- Joins an upright tower plate to the horizontal plate of a moving portal.
- Datum: middle of the foot's underside; x along the portal's travel, y to the rear, z up.
- Below: a 5 mm plate, 50 wide, that ends at y = 6. M4 countersunk screws come up through it at x = ±16, y = 0, and reach 7 mm into the foot. A flat cable crosses under the foot in a groove of that plate, 17 wide about x = 0.
- In front: the tower plate, its back at y = -6, with M4 countersunk screws at x = ±16, z = 16 and 27. They reach 8 mm in.
- Room: the cable turns up behind the foot at y = 11, and a bar crosses above z = 38.
- Worst load: 25 N front to rear, 201 mm above the underside.
- Occasional drips of water. One per machine, 100 machines a year.

25 N at 201 mm is a tipping moment of 5 N m. The lower screws resist it over only 6 mm, from their line to the foot's edge, so each pulls 5,000 / 6 / 2 = 420 N. An M4 thread in 6061 carries that easily with 7 mm engaged. I tap 8.5 mm deep, so the screws don't bottom.

The foot is a plain block, 50 x 12 x 33 mm: as wide as the plate below, and flush with that plate's rear edge. The four tower threads go right through the 12 mm. Their lower row, at 16 mm, passes above the blind holes, whose drill points end about 11 mm up. The screws at ±16 also stand clear of the cable's groove, and the flat underside closes it.

It is milled all over so that its two mounting faces are square, then anodised black with the threads masked.

The part in FreeCAD (millimetres):

```python
"""Tower foot. ."""

import math

import FreeCAD as App
import Part
from FreeCAD import Vector

PITCH = {2: 0.4, 2.5: 0.45, 3: 0.5, 4: 0.7, 5: 0.8, 6: 1}
NOTCH_Z = 106
FOOT_L = 50
FOOT_T = 12
FOOT_H = 33
FOOT_SCREW_X = 16
CARRIAGE_PLATE_Z, CARRIAGE_PLATE_T = NOTCH_Z + 1, 5
FOOT_Z = CARRIAGE_PLATE_Z + CARRIAGE_PLATE_T
TOWER_SCREW_Z = (128, 139)
DOWN = Vector(0, 0, -1)
FRONT = Vector(0, -1, 0)
SIDES = (-1, 1)


def holes(shape, points, way, d, depth):
    """Flat-bottomed or through holes in the face that looks along the way."""
    for p in points:
        shape = shape.cut(Part.makeCylinder(d / 2, depth, p, way * -1))
    return shape


def cones(shape, points, way, d, depth, angle):
    height = d / 2 / math.tan(math.radians(angle / 2))
    for p in points:
        shape = shape.cut(Part.makeCone(d / 2, 0, height, p - way * depth, way * -1))
    return shape


def tapped(shape, points, way, d, depth):
    """Blind threads, with the tap drill two pitches deeper."""
    shape = holes(shape, points, way, d, depth)
    shape = holes(shape, points, way, d - PITCH[d], depth + 2 * PITCH[d])
    return cones(shape, points, way, d - PITCH[d], depth + 2 * PITCH[d], 118)


TOWER_SCREWS = [(s * FOOT_SCREW_X, z) for s in SIDES for z in TOWER_SCREW_Z]

block = Part.makeBox(FOOT_L, FOOT_T, FOOT_H, Vector(-FOOT_L / 2, -FOOT_T / 2, 0))
block = tapped(block, [Vector(s * FOOT_SCREW_X, 0, 0) for s in SIDES], DOWN, 4, 8.5)
block = holes(block, [Vector(x, -FOOT_T / 2, z - FOOT_Z) for x, z in TOWER_SCREWS], FRONT, 4, FOOT_T)

result = block
Part.show(result)
```
